Used mop water collects in a small tank that the user lifts out of a robot, tips empty and rinses. The opening for this needs a stopper.

- The opening is a plain round hole, 16 mm in diameter, in a flat ABS lid 1.8 mm thick.
- Above the lid 2.2 mm is free. To one side a finger well begins 14 mm from the hole's centre; the opposite side is free for 20 mm.
- Below the lid 10 mm is free.
- It holds back up to 50 mm of dirty water when the tank is carried at a slant.
- Wet fingers must get it out without a tool, many hundreds of times.
- Order quantity: 200,000 a year.

Fifty millimetres of water press on the hole with only 0.1 N, so a soft plug held by its own squeeze is enough. No thread or catch is needed. I mould it in TPE.

The plug is 16.5 mm across, a quarter of a millimetre larger than the hole on each side. It keeps nearly that size for 2.6 mm, more than the lid's 1.8 mm, so the whole edge of the hole seals. Below that it tapers to 14.8 mm and finds the hole by itself. It is hollow from underneath, with a wall just under 2 mm, so it gives way as it is pushed in.

A flange of 19 mm diameter stops it on the lid. At 1.4 mm it stays under the 2.2 mm that is free above. A tab 6 mm wide runs out to 16 mm from the centre, away from the finger well. Pulling it up peels one edge first, which takes much less force than lifting the plug straight out.

A tab that lies flat on the lid leaves no gap for a fingertip or a nail, so wet fingers can't reliably lift it. This one is therefore 2 mm high, with 1 mm cut away from below over its last 5 mm. That leaves the end 1 mm thick with 1 mm of room under it for a nail, and the top still stays 0.2 mm below the limit. The tab bends at the inner corner of the cut each time it is pulled, so that corner has a radius of 0.6 mm against tearing.

The model, in build123d:

```python
"""Bung. Shuts the opening through which the used water tank is tipped out and rinsed."""

import math
from build123d import *

DRAFT = 0.6  # degrees


def outline(*corners):
    """A polygon; a corner (x, y, r) is rounded."""
    marks = []
    for before, corner, after in zip(corners[-1:] + corners[:-1], corners, corners[1:] + corners[:1]):
        at, radius = Vector(*corner[:2]), corner[2] if len(corner) > 2 else 0
        back, on = (Vector(*before[:2]) - at).normalized(), (Vector(*after[:2]) - at).normalized()
        half = math.radians(back.get_angle(on)) / 2
        reach = radius / math.tan(half)
        marks.append((at + back * reach, at + (back + on).normalized() * (radius / math.sin(half) - radius), at + on * reach) if radius else (at,))
    return closed(marks)


def closed(marks):
    """The face inside a row of points and three-point arcs, which straight lines join."""
    edges = []
    for mark, following in zip(marks, marks[1:] + marks[:1]):
        if len(mark) == 3:
            edges.append(Edge.make_three_point_arc(*mark))
        if (Vector(mark[-1]) - Vector(following[0])).length > 1e-6:
            edges.append(Edge.make_line(mark[-1], following[0]))
    face = Face(Wire(edges))
    return face if face.normal_at().Z > 0 else -face


def rect(x0, x1, y0, y1, r=0):
    return outline((x0, y0, r), (x1, y0, r), (x1, y1, r), (x0, y1, r))


def prisms(sketches, start, end, draft=DRAFT, on=Plane.XY):
    """Sketches extruded from one height over a plane to another; they narrow toward the end by the draft."""
    solids = []
    for sketch in sketches if isinstance(sketches, list) else [sketches]:
        for face in sketch.faces():
            solid = extrude(face.moved(Location((0, 0, start))), end - start, dir=(0, 0, 1), mode=Mode.PRIVATE).solid()
            if draft:
                walls = [f for f in solid.faces() if abs(f.normal_at().Z) < 0.5]
                solid = solid.draft(walls, Plane((0, 0, start), z_dir=(0, 0, end - start)), draft)
            solids.append(solid.moved(on.location))
    return solids


def pad(sketches, start, end, draft=DRAFT, on=Plane.XY):
    add(prisms(sketches, start, end, draft, on))


def plate(sketches, start, end, on=Plane.XY):
    """A thin pad, which needs no draft."""
    pad(sketches, start, end, 0, on)


def spun(*corners, at=(0, 0)):
    """A section (radius, height) revolved about an upright axis."""
    return revolve(outline(*corners).moved(Plane.XZ.location), Axis.Z, mode=Mode.PRIVATE).moved(Location((at[0], at[1], 0)))


BUNG_D = 16

r = BUNG_D / 2
with BuildPart() as bung:
    add(spun((0, 1.4), (r + 1.5, 1.4), (r + 1.5, 0), (r + 0.25, 0), (r + 0.2, -2.6), (r - 0.6, -4), (r - 1.5, -4), (r - 1.6, 0), (0, 0)))
    plate(rect(0, r + 8, -3, 3, 2), 0, 2)  # tab
    add(prisms(outline((r + 3, -1), (r + 9, -1), (r + 9, 1), (r + 3, 1, 0.6)), -4, 4, 0, Plane.XZ), mode=Mode.SUBTRACT)  # room for a nail under its end

result = bung.part
```
